- Turns the input of a hollow reducer in a robot wrist, at up to 2,500 rpm and 2.9 N m.
- Datum: end face of the reducer's input, which looks toward −z. Its rim is 42 mm across and has six M3 threads on 35.5 mm.
- Belt: HTD 5M, 9 mm wide, centred at z = −8.5. The ratio asks for 36 teeth.
- A separate 12 mm shaft runs through the middle at another speed. Its bearing, 24 mm outside and 6 wide, lies from z = −6 to 0 in this part, which has to stop it toward −z. A second belt pulls on that shaft in a fixed direction.
- Another pulley starts at z = −15.5, and the reducer's case at z = +3.5.
- Dry, closed room. 300 a year.

Three things have to run true to each other here: belt, reducer input and the shaft's bearing. So the bores are turned in one piece, and the grooves and screw holes follow on the mill.

The torque is small. At 28.6 mm pitch radius, 2.9 N m is a belt pull of about 100 N. Bare 6061 carries that and adds little inertia at 2,500 rpm.

The pulley is 17.5 mm long, which leaves 1 mm to the next pulley and 0.5 mm to the reducer's case. The 36 grooves are cut 12 mm long, 1.5 mm past the belt on each side. At the far end a 42 mm recess, 3 mm deep, slips over the reducer's input and centres the pulley. Six M3 screws hold it, with sunk heads so that nothing stands toward the neighbour.

The belt's pull keeps its direction while the bearing's outer ring turns, so a loose ring would creep. The seat is bored to 23.98 mm for a press fit. Behind it the bore drops to 21 mm as the stop.

CAD program (FreeCAD, mm):

```python
"""Axis 5 pulley. The end face of the reducer's input, z = 0 in the brief, lies at z = 63 here; +z points the same way."""

import math
import FreeCAD as App
import Part
from FreeCAD import Vector

LEAD_IN = 0.5
TIGHT = 0.02
O, Z = Vector(0, 0, 0), Vector(0, 0, 1)
CLEAR = {3: 3.4, 4: 4.5, 5: 5.5, 6: 6.6, 8: 9, 10: 11, 12: 13.5, 16: 18}


def circle(z, pcd, count):
    """The points of a bolt circle."""
    angles = [2 * math.pi * k / count for k in range(count)]
    return [Vector(pcd / 2 * math.cos(a), pcd / 2 * math.sin(a), z) for a in angles]


def turned(profile):
    """Revolves a profile of (radius, height) about the z axis."""
    points = [Vector(r, 0, z) for r, z in profile]
    return Part.Face(Part.makePolygon(points + points[:1])).revolve(O, Z, 360)


BELT_PITCH = 5
WHEEL_5_TEETH = 36
BELT_5_X = 54.5
BELT_LAND = 0.57
GROOVE_W, GROOVE_DEPTH = 3.4, 2.2


def pitch_radius(teeth):
    return teeth * BELT_PITCH / (2 * math.pi)


def grooved(shape, teeth, start, end):
    """Cuts the round grooves of a 5M pulley, with one on +x."""
    r = pitch_radius(teeth) - BELT_LAND
    half = GROOVE_W / 2
    centre = r - GROOVE_DEPTH + half
    a, b = Vector(centre, half, start), Vector(centre, -half, start)
    c, d = Vector(r + 2, -half, start), Vector(r + 2, half, start)
    wire = Part.Wire([
        Part.Arc(a, Vector(centre - half, 0, start), b).toShape(),
        Part.LineSegment(b, c).toShape(),
        Part.LineSegment(c, d).toShape(),
        Part.LineSegment(d, a).toShape(),
    ])
    groove = Part.Face(wire).extrude(Z * (end - start))
    return shape.cut([groove.rotated(O, Z, 360 * k / teeth) for k in range(teeth)])


WAVE_END_X, WAVE_CIRCLE = 63, (35.5, 6)
PULLEY_SEAT_D = 24 - TIGHT  # for a bearing 6901, whose outer ring turns under the pull of the shaft's own belt
WHEEL_5_START, WHEEL_5_END = BELT_5_X - 6, WAVE_END_X + 3
WHEEL_5_R = pitch_radius(WHEEL_5_TEETH) - BELT_LAND
BORE_R, SEAT_R, RECESS_R = 21 / 2, PULLEY_SEAT_D / 2, 42 / 2

pulley = turned([
    # outside, upwards
    (WHEEL_5_R - LEAD_IN, WHEEL_5_START),
    (WHEEL_5_R, WHEEL_5_START + LEAD_IN),
    (WHEEL_5_R, WHEEL_5_END - LEAD_IN),
    (WHEEL_5_R - LEAD_IN, WHEEL_5_END),
    # inside, downwards
    (RECESS_R + LEAD_IN, WHEEL_5_END),
    (RECESS_R, WHEEL_5_END - LEAD_IN),
    (RECESS_R, WAVE_END_X),
    (SEAT_R + LEAD_IN, WAVE_END_X),
    (SEAT_R, WAVE_END_X - LEAD_IN),
    (SEAT_R, WAVE_END_X - 6),
    (BORE_R + LEAD_IN, WAVE_END_X - 6),
    (BORE_R, WAVE_END_X - 6 - LEAD_IN),
    (BORE_R, WHEEL_5_START + LEAD_IN),
    (BORE_R + LEAD_IN, WHEEL_5_START),
])
pulley = grooved(pulley, WHEEL_5_TEETH, WHEEL_5_START, BELT_5_X + 6)

# screw holes, sunk from the low end
for p in circle(WHEEL_5_START, *WAVE_CIRCLE):
    pulley = pulley.cut(Part.makeCylinder(6 / 2, 3.5, p))
    pulley = pulley.cut(Part.makeCylinder(CLEAR[3] / 2, WHEEL_5_END - WHEEL_5_START, p))

result = pulley
Part.show(result)
```
